At each front corner of a wheeled conveyor stand, a side rail butts against the back of a cross member. The leg stands 50 mm ahead of that joint and can push up with 527 N, which tries to open the joint at the bottom. Design a tie for the underside, where the two tubes are flush. Both are 30 mm wide and 40 mm high, and each has an M8 thread in its underside: one on the cross member's centre line, the other 33 mm behind it on the rail's. Make 600 a year.

The leg's moment is 527 × 50 = 26 N m. The rail's end presses on the member near the top, about 40 mm above the tie, so the tie pulls with some 660 N.

A sawn piece of 30 x 6 mm flat bar in S235, 60 mm long, is ample: about 104 mm² remains at its weakest hole, or 6 MPa. It is as wide as the tubes and needs only drilling and powder coat.

The two holes differ on purpose. The one under the cross member is countersunk, so its screw centres the strap. The one under the rail is a plain 9 mm clearance hole, which takes up the error between the two threads. The 6 mm thickness leaves 2 mm of straight hole below the countersink.

The part in CadQuery (millimetres):

```python
"""Corner strap."""

import cadquery as cq

CLEAR = 9
CSK_HOLE, CSK_D = 10, 17.92  # seat of ISO 10642 M8
RAIL_W = 30
STRAP_L, STRAP_T, STRAP_PITCH = 60, 6, 33

strap = (
    cq.Workplane("XY")
    .center((STRAP_L - RAIL_W) / 2, 0)
    .rect(STRAP_L, RAIL_W)
    .extrude(-STRAP_T)
    .faces("<Z")
    .workplane(origin=(0, 0, -STRAP_T))
    .cskHole(CSK_HOLE, CSK_D, 90)
    .faces("<Z")
    .workplane(origin=(STRAP_PITCH, 0, -STRAP_T))
    .hole(CLEAR)
)

result = strap
```
